- A standing desk is bolted to a rover's deck through this part.
- Datum: deck's top face, above the middle of the rear axle; x across, y along the rover.
- Desk foot: four M8 bolts at (±52, ±37) mm; open over the middle 60 by 44 mm.
- Below: deck sheet, 4.8 mm thick, over an aluminium tower, 49.8 mm long in y and wider than 140 mm in x, with four M6 threads, 17 mm deep, at (±22, ±14) mm.
- A 3 mm plastic panel covers the deck and can be cut away here; it must carry no load.
- Free room: 125 mm toward the front, 130 mm toward the rear.
- Load: someone leans on the desk with 100 N, 0.7 m above the deck, from any side. Desk and equipment weigh up to 50 kg.
- Outdoors, touched by hand. 40 a year.

Leaning gives 100 N × 0.7 m = 70 N m, which thin deck sheet shouldn't carry alone. A stiff plate takes the desk's wide bolt pattern and passes the load to the tower's narrow one.

The plate is 6061-T6, 12.7 mm thick. That gives the M8 bolts 1.6 diameters of thread in the plate itself, so no nuts are needed below, and it stands nearly 10 mm above the plastic panel. At 140 by 110 mm it has 18 mm of metal beyond each M8 centre.

Four 6.6 mm holes take M6 screws down into the tower. The deck sheet gives way beyond the tower, so the plate tips about the tower's front or rear edge. The far pair then has 39 mm of lever, and each screw sees 70 / 0.039 / 2 = 0.9 kN. Their heads lie on top, in the opening of the desk's foot, which saves counterbores. The outline is laser cut and the holes drilled and tapped; tumbling takes off the sharp edges.

The model, in CadQuery:

```python
"""Workstation mount."""

import cadquery as cq


def grid(x, y):
    return [(sx * x, sy * y) for sx in BOTH for sy in BOTH]


THICK_PLATE = 12.7
CLEAR = {3: 3.4, 4: 4.5, 5: 5.5, 6: 6.6, 8: 9, 10: 11}  # ISO 273, medium
BOTH = (-1, 1)
DESK_MOUNT, DESK_HOLES = (140, 110, 12), grid(52, 37)
TOWER_SCREWS = grid(22, 14)

width, height, radius = DESK_MOUNT

result = (
    cq.Workplane("XY")
    .rect(width, height)
    .extrude(THICK_PLATE)
    .edges("|Z")
    .fillet(radius)
    .faces(">Z")
    .workplane(origin=(0, 0, THICK_PLATE))
    .pushPoints(TOWER_SCREWS)
    .hole(CLEAR[6])
    .faces(">Z")
    .workplane(origin=(0, 0, THICK_PLATE))
    .pushPoints(DESK_HOLES)
    .hole(2 * 4)  # M8
)
```
